- The base of a two-finger gripper; carries its servo behind and its links in front.
- Datum (x, y in mm): the wrist's axis is x = 0, and the wrist's disc is at y = 0.
- Two clamps, 20 mm wide and 14.5 mm high, hold the plate by M3 screws at (±6, 9.5).
- The servo's axis is at (13.5, 30). Its 13 mm collar passes 1.5 mm into the plate, and a 10 mm boss at (23, 30) reaches 0.5 mm in.
- Four M3 posts carry the servo at x = -0.5 and 47.5, y = 25 and 35.
- M3 pivots: a geared crank at (-13.5, 30), which meshes with one on the servo; guide links at (±5, 48.5). The fingertips magnify pivot play sevenfold.
- 0.1 kg is held 110 mm up, with the plate level.
- 1,500 a year.

All interfaces lie in one plane, so a flat 2 mm plate of aluminium 5052 does the work, cut by laser. Load does not decide the thickness: 1 N x 95 mm above the clamps, on about 27 mm of width, is 95 / (27 x 2² / 6) = 5 MPa.

Accuracy decides the rest. The servo's collar fits a 13.2 mm hole, which sets the distance between the two gears; the posts' 3.2 mm holes only hold. The three pivot holes are reamed to 3.03 mm after cutting, because the tips would show any play seven times over.

A 28 x 11 mm opening runs out from the collar's hole; it clears the servo's boss and saves weight. The outline follows the fixings: narrow at the wrist, wide along the servo, and short above the guides. Two further round holes have no fixing in them. The plate is tumbled and anodised black.

The part in CadQuery (millimetres):

```python
"""Claw plate."""

import cadquery as cq

M3_HOLE = 3.2
SERVO_W = 20
SERVO_MID = 10
EAR_HOLES = [(SERVO_MID + u, v) for u in (-24, 24) for v in (-5, 5)]  # the standard servo's 48 x 10
SERVO_COLLAR = 13
ALU = 2
WRIST_W = 20
WRIST_H = 14.5
WRIST_HOLES = 12
WRIST_HOLE_Z = 9.5
MODULE = 1.5
GEAR_TEETH = 18
GEAR_Z = 30
GEAR_X = MODULE * GEAR_TEETH / 2
GUIDE_X = 5
GUIDE_Z = 48.5
COLLAR_PLAY = 0.2
PIVOT_HOLE = 3.03  # reamed on M3 screws: crank and guide lie so close that each tip shows seven times a link's play


def outline(corners, thickness):
    """A polygonal plate from (u, v, corner radius)."""
    body = cq.Workplane("XY").polyline([c[:2] for c in corners]).close().extrude(thickness)
    for u, v, radius in corners:
        body = body.edges(cq.selectors.NearestToPointSelector((u, v, thickness / 2))).fillet(radius)
    return body


CLAW_POSTS = [(GEAR_X + u, GEAR_Z + v) for u, v in EAR_HOLES]
PLATE_PIVOTS = [(-GEAR_X, GEAR_Z), (-GUIDE_X, GUIDE_Z), (GUIDE_X, GUIDE_Z)]

half, end, rail, top = WRIST_W / 2, CLAW_POSTS[-1][0] + 4.5, SERVO_W / 2 + 0.5, GUIDE_Z + 4.5
servo_slot = (
    cq.Workplane("XY")
    .box(28, 11, ALU, centered=(True, True, False))
    .edges("|Z")
    .fillet(1.5)
    .translate((GEAR_X + 14, GEAR_Z, 0))
)
plate = (
    outline([(-half, 1.5, 1), (half, 1.5, 1), (half, 11, 3), (24, GEAR_Z - rail, 5), (end, GEAR_Z - rail, 3), (end, GEAR_Z + rail, 3),
             (17, GEAR_Z + rail, 3), (9, top, 4), (-9, top, 4), (-20, GEAR_Z + 3, 6), (-20, GEAR_Z - 5, 6), (-half, 13, 3)], ALU)
    .pushPoints([(GEAR_X, GEAR_Z)])
    .circle((SERVO_COLLAR + COLLAR_PLAY) / 2)
    .cutThruAll()
    .cut(servo_slot)
    .pushPoints([(0, GUIDE_Z - 7)])
    .circle(6 / 2)
    .cutThruAll()
    .pushPoints([(0, WRIST_H + 3.5)])
    .circle(3.5 / 2)
    .cutThruAll()
    .pushPoints([(-WRIST_HOLES / 2, WRIST_HOLE_Z), (WRIST_HOLES / 2, WRIST_HOLE_Z), *CLAW_POSTS])
    .circle(M3_HOLE / 2)
    .cutThruAll()
    .pushPoints(PLATE_PIVOTS)
    .circle(PIVOT_HOLE / 2)
    .cutThruAll()
)

result = plate
```
